- A small box that carries the signal cable's gland on top of a motor's rear cover. Datum: the centre of its foot, z = 0, height upward.
- Cover: the foot drops into a recess 22.2 × 28.7 (x, y) and 1 deep. Its floor is flat but for a pocket against the middle of the +x side, 3 × 4 (x, y) and 0.6 deep, which takes the stub of the box's gate.
- Gland: M8 × 1, its axis at x = 0, y = 6.25. Its threaded neck is 16 long; the cover's wall takes 2 of that and the nut 2.8. Its head, 11 across flats, brings its own seal and needs a flat top.
- An O-ring, 8 inside with a 1.5 cord, must seal the foot to the cover round the gland.
- Load: the gland's clamping force, and pulls on a 4.6 mm cable.
- Sealed to IP65, up to about 80 °C. Quantity: 50,000 a year.

The gland's neck sets the height: 16 − 2 − 2.8 leaves 11.2 mm, and I take 11.

It is a moulding in PBT-GF30 V0, open underneath so that one core forms the inside. Walls are 2 mm, and the sides lean 1° to leave the mould. The gate meets the underside of the rim over the pocket in the recess, so that a stub of less than 0.6 mm does not hold the foot off the floor.

Most of the clamping runs down a 14 mm boss round the 8.2 mm gland hole. The boss stands level with the rim, so the gland does not bend the top down over a gap, and it merges with the near end wall.

The O-ring lies in the boss's foot, in a seat 11.8 mm wide and 1.15 mm deep. This squeezes the 1.5 mm cord by 23%. The foot is 22 × 28.5 mm, 0.1 mm clear all round in its recess, which keeps the box from turning with the gland.

The model, in CadQuery:

```python
"""Encoder box. The gland's long thread runs through its boss and the cover's wall, and clamps it into its seat on an O-ring."""

from math import radians, tan
import cadquery as cq

CORNER_R = 0.5
MOULD_DRAFT = 0.6
CLEAR = {2.5: 2.9, 3: 3.4, 8: 8.2}
POCKET_R = 0.8
BOX_W, BOX_WALL, BOX_R, BOX_DRAFT = 22, 2, 0.6, 1
ENCODER_BOX_AT, ENCODER_BOX_L, ENCODER_BOX_H = 107, 28.5, 11
GLAND_BOSS_D = 14
BOX_GROOVE_D = 11.8
BOX_GROOVE_H = 1.15
GLAND_AT = 127.5
GLAND_THREAD = 8


def lean(height, angle):
    return height * tan(radians(angle))


GLAND_Y = GLAND_AT - ENCODER_BOX_AT - ENCODER_BOX_L / 2


def box_shell(length, height, plan):
    """A box that is open underneath; plan is the outline of its rooms."""
    rooms = (
        cq.Workplane("XY")
        .placeSketch(plan)
        .extrude(height - BOX_WALL, taper=BOX_DRAFT)
        .faces(">Z")
        .edges()
        .fillet(CORNER_R)
    )
    outline = (
        cq.Sketch()
        .rect(BOX_W, length)
        .vertices()
        .fillet(BOX_R + lean(height, BOX_DRAFT))
    )
    return (
        cq.Workplane("XY")
        .placeSketch(outline)
        .extrude(height, taper=BOX_DRAFT)
        .faces(">Z")
        .edges()
        .fillet(BOX_R / 2)
        .cut(rooms)
    )


# A moulding of its own, since no core of the cover could leave it
plan = (
    cq.Sketch()
    .rect(BOX_W - 2 * BOX_WALL, ENCODER_BOX_L - 2 * BOX_WALL)
    .push([(0, GLAND_Y)])
    .circle(GLAND_BOSS_D / 2, mode="s")
    .reset()
    .clean()
    .vertices()
    .fillet(POCKET_R)
)
bore = (
    cq.Workplane("XY")
    .center(0, GLAND_Y)
    .circle(CLEAR[GLAND_THREAD] / 2 + lean(ENCODER_BOX_H, MOULD_DRAFT))
    .extrude(ENCODER_BOX_H, taper=MOULD_DRAFT)
)
groove = (
    cq.Workplane("XY")
    .center(0, GLAND_Y)
    .circle(BOX_GROOVE_D / 2)
    .extrude(BOX_GROOVE_H)
)
box = box_shell(ENCODER_BOX_L, ENCODER_BOX_H, plan).cut(bore).cut(groove)

result = box
```
